Inside a robot arm's link a toothed belt runs from a servo to the elbow. Your part mounts the servo on the link's flat face and lets the fitter tension the belt.

Datum: the servo's axis in its middle position, with x along the belt toward the elbow. The servo has a 60 mm square flange 8 thick, a 50 mm pilot 3 high and four M5 × 14 screws on a 70 circle at 45 degrees. It weighs 1 kg. The link has M5 threads at x ±36, y ±36.5. A belt cover begins at x = 52 and a rubber bumper ends at x = −58; clear both at every setting. The pulley hangs below, in the link's channel.

At peak torque the belt pulls with about 165 N. We need 100 a year, two for each machine.

The servo's pilot wants a true bore and its flange a flat seat, so I mill the plate from 6061-T6, from both sides.

It is 8 mm thick. The servo's screws come through an 8 mm flange and leave 6 mm for threads in the plate, so their tips don't reach the link. The 50 H7 bore goes right through and centres the pilot.

Four slots, 12 long and 5.5 wide, lie over the link's threads. An M5 screw in them lets the plate slide 3.5 mm each way along the belt. At 96 long, the plate's edge reaches 51.5 at full slide and still misses the belt cover. Across the belt it is 88 wide, which leaves metal outside the slots.

Four tightened M5 screws hold 165 N easily by friction, so there is no jack screw.

CAD program (FreeCAD, mm):

```python
"""Motor plate."""

import FreeCAD as App
import Part
from FreeCAD import Vector
from math import cos, radians, sin

MOTOR_PLATE, MOTOR_PLATE_SCREWS = (96, 88, 8), (36, 36.5)
SERVO_PILOT = 50
SERVO_CIRCLE = 70
UP = Vector(0, 0, 1)
DOWN = Vector(0, 0, -1)
SIDES = (-1, 1)
CLEAR = {3: 3.4, 4: 4.5, 5: 5.5, 6: 6.6, 8: 9, 10: 11}
LEAD_IN = 0.5


def polar(radius, angle, z=0):
    return Vector(radius * cos(radians(angle)), radius * sin(radians(angle)), z)


def circle_of(diameter, count, z=0, first=0):
    return [polar(diameter / 2, first + 360 * k / count, z) for k in range(count)]


def corners(dx, dy, z=0):
    return [Vector(i * dx / 2, j * dy / 2, z) for i in SIDES for j in SIDES]


def oblong(x0, x1, y0, y1, radius, height):
    block = Part.makeBox(x1 - x0, y1 - y0, height, Vector(x0, y0, 0))
    upright = [e for e in block.Edges if e.BoundBox.ZLength > height / 2]
    return block.makeFillet(radius, upright)


def slot(x0, x1, y, wide, height):
    r = wide / 2
    a, b = x0 + r, x1 - r
    edges = [
        Part.LineSegment(Vector(a, y - r, 0), Vector(b, y - r, 0)).toShape(),
        Part.Arc(Vector(b, y - r, 0), Vector(x1, y, 0), Vector(b, y + r, 0)).toShape(),
        Part.LineSegment(Vector(b, y + r, 0), Vector(a, y + r, 0)).toShape(),
        Part.Arc(Vector(a, y + r, 0), Vector(x0, y, 0), Vector(a, y - r, 0)).toShape(),
    ]
    return Part.Face(Part.Wire(edges)).extrude(Vector(0, 0, height))


def drill(part, points, along, d, depth):
    for p in points:
        part = part.cut(Part.makeCylinder(d / 2, depth, p, along))
    return part


def sink(part, points, along, d, deep):
    """A 90 degree countersink or lead-in at the mouth of a hole."""
    for p in points:
        part = part.cut(Part.makeCone(d / 2, d / 2 - deep, deep, p, along))
    return part


def seat(part, points, along, d, depth):
    """A bore that fits, H7, with its lead-in."""
    part = drill(part, points, along, d, depth)
    return sink(part, points, along, d + 2 * LEAD_IN, LEAD_IN)


def plate_screws(z):
    return corners(2 * MOTOR_PLATE_SCREWS[0], 2 * MOTOR_PLATE_SCREWS[1], z)


def make_motor_plate():
    """Slides on its slots to tension the belt"""
    long, wide, t = MOTOR_PLATE
    part = oblong(-long / 2, long / 2, -wide / 2, wide / 2, 5, t)
    part = seat(part, [Vector(0, 0, t)], DOWN, SERVO_PILOT, t)
    part = drill(part, circle_of(SERVO_CIRCLE, 4, 0, 45), UP, 5, t)
    for p in plate_screws(0):
        part = part.cut(slot(p.x - 6, p.x + 6, p.y, CLEAR[5], t))
    return part.removeSplitter()


result = make_motor_plate()
Part.show(result)
```
